Two parallel links, each 2 mm thick, hang from a 3 mm steel plate between them in the switching mechanism of a circuit breaker, and this pin joins the three. With the plate's middle as datum, its hole is 5.1 mm and must turn freely on the pin, through about 30 degrees at each switching; the links' holes are 3.97 mm, and the links must stay fixed to the pin and parallel, so that both swing as one. Thrust through the links reaches about 700 N, grease is applied once for life, and the yearly need is 2,000.

The links must be tight on the pin without pinching the plate. A plain pin can't set their distance, so I turn one with a collar: 5 mm in diameter and 3.4 mm long, 0.4 mm more than the plate. Each link is pressed on from its end until it meets the collar, and the plate keeps its play.

The ends are 4 mm in the links' 3.97 mm holes, which gives 0.03 mm of interference. Overall length is 8 mm. The links end 3.7 mm from the middle, and the last 0.3 mm at each end is a chamfer that leads them on.

The 700 N shears two sections of 4 mm: 350 / 12.6 = 28 MPa. Bending at a link's face is about 350 N x 1 mm / 6.3 mm3 = 56 MPa. Strength is no problem, but the collar is a bearing and the seats must not scuff. I use 42CrMo4 bar that is already heat treated, so nothing distorts after turning.

CAD program (OpenSCAD, mm):

```openscad
// Toggle pin.

$fn = 96;

SHEET = 2;
PIN = 4;
LINK_X = 1.7;
LINK_PIN = 5;
PIVOT_LEAD = 0.3;
TOGGLE_PIN_L = 2 * (LINK_X + SHEET + PIVOT_LEAD);

module toggle_pin(length = TOGGLE_PIN_L, end = PIN) {
    rotate_extrude()
        polygon([
            [0, -length / 2],
            [end / 2 - PIVOT_LEAD, -length / 2],
            [end / 2, -length / 2 + PIVOT_LEAD],
            [PIN / 2, -LINK_X],
            [LINK_PIN / 2, -LINK_X],
            [LINK_PIN / 2, LINK_X],
            [PIN / 2, LINK_X],
            [end / 2, length / 2 - PIVOT_LEAD],
            [end / 2 - PIVOT_LEAD, length / 2],
            [0, length / 2]
        ]);
}

toggle_pin();
```
